A linear actuator lifts the robot's front attachment. Its rear eye swings on a 6 mm pin between two lugs, and you are designing the lug.

Take the pin's axis as datum. The steel wall that carries the lugs has its face 18 mm behind it. The actuator's eye is 20 mm wide, with 0.3 mm of play to the lug on each side. Its body, 44 mm high, begins 14 mm ahead of the pin and tilts about 5° as the lift moves.

The pair takes 1.5 kN of pull when lifting and about 2.2 kN of push when the attachment hits something. Melt water and salt reach it. We need 6,000 a year.

Each lug carries half the load, about 1,100 N. In 6 mm plate the pin's bearing pressure is 1,100 / (6 × 6) = 31 MPa, so mild steel is enough and welds well to the wall.

The foot is 28 mm long, to give the weld length against side knocks. From there the lug tapers to 22 mm at the nose.

The nose ends 11 mm ahead of the pin, 3 mm short of the actuator's body. That covers the 5° tilt, which moves the body by about 1 mm at the nose's height. Corners of 9 mm radius leave nearly 8 mm of metal in front of the hole.

The hole is 6.3 mm, so that the pin still passes both lugs after welding. The blank is laser-cut, the hole drilled, and the lug coated once it is welded in.

The part in build123d (millimetres):

```python
"""Eye lug."""

import math
from build123d import *

EYE_PIN = 6
EYE_LUG_T = 6
EYE_REACH = 18
ADD = Mode.ADD
CUT = Mode.SUBTRACT
WAY = {"x": Vector(1, 0, 0), "y": Vector(0, 1, 0), "z": Vector(0, 0, 1)}


def tan(degrees):
    return math.tan(math.radians(degrees))


def spot(axis, level, p):
    return Vector(*{"x": (level, p[0], p[1]), "y": (p[0], level, p[1]), "z": (p[0], p[1], level)}[axis])


def bends_of(corners):
    """Each corner with the directions in and out, the angle turned there, and its radius."""
    points = [Vector(*p[:2]) for p in corners]
    for k, p in enumerate(points):
        a, b = (p - points[k - 1]).normalized(), (points[(k + 1) % len(points)] - p).normalized()
        yield p, a, b, math.atan2(a.cross(b).Z, a.dot(b)), corners[k][2] if len(corners[k]) > 2 else 0


def inset(corners, by):
    """The outline moved inward."""
    hand = math.copysign(1, sum(turn for *_, turn, _ in bends_of(corners)))
    out = []
    for p, a, b, turn, r in bends_of(corners):
        q = p + Vector(-a.Y - b.Y, a.X + b.X) * (hand * by / (1 + a.dot(b)))
        out.append((q.X, q.Y, r and max(r - by * math.copysign(1, turn * hand), 0.4)))
    return out


def outline(axis, level, corners):
    """A sketch face from corners."""
    arcs = []
    for p, a, b, turn, r in bends_of(corners):
        reach = r * abs(math.tan(turn / 2))
        middle = p + (b - a).normalized() * (r / math.cos(turn / 2) - r) if reach else p
        arcs.append([spot(axis, level, tuple(q)) for q in (p - a * reach, middle, p + b * reach)])
    edges = []
    for arc, after in zip(arcs, arcs[1:] + arcs[:1]):
        if (arc[2] - arc[0]).length > 1e-6:
            edges.append(Edge.make_three_point_arc(*arc))
        if (after[0] - arc[2]).length > 1e-6:
            edges.append(Edge.make_line(arc[2], after[0]))
    return Face(Wire(edges))


def prism(axis, start, end, corners, draft=0):
    """An outline extruded from start to end; with draft (degrees) it narrows on the way."""
    face = outline(axis, start, corners)
    if not draft:
        return Solid.extrude(face, WAY[axis] * (end - start))
    loft = Solid.make_loft([face.outer_wire(), outline(axis, end, inset(corners, abs(end - start) * tan(draft))).outer_wire()], True)
    flat = lambda side: side.geom_type == GeomType.BSPLINE and side.is_planar
    return Solid(Shell([Face(Wire.make_polygon([edge @ 0 for edge in side.outer_wire().order_edges()])) if flat(side) else side for side in loft.faces()]))


def pad(axis, start, end, corners, draft=0, mode=ADD):
    add(prism(axis, start, end, corners, draft), mode=mode)


def rod(axis, start, end, d, at=(0, 0), draft=0):
    base, length = Plane(spot(axis, start, at), z_dir=WAY[axis] * (end - start)), abs(end - start)
    return Solid.make_cone(d / 2, d / 2 - length * tan(draft), length, base) if draft else Solid.make_cylinder(d / 2, length, base)


def boss(axis, start, end, d, spots=((0, 0),), draft=0, mode=ADD):
    add([rod(axis, start, end, d, p, draft) for p in spots], mode=mode)


def holes(axis, start, end, d, spots=((0, 0),), draft=0):
    boss(axis, start, end, d, spots, draft, CUT)


with BuildPart() as lug:
    pad("x", -EYE_LUG_T / 2, EYE_LUG_T / 2, [(EYE_REACH, -14), (EYE_REACH, 14), (-11, 11, 9), (-11, -11, 9)])
    holes("x", -EYE_LUG_T, EYE_LUG_T, EYE_PIN + 0.3)

result = lug.part
```
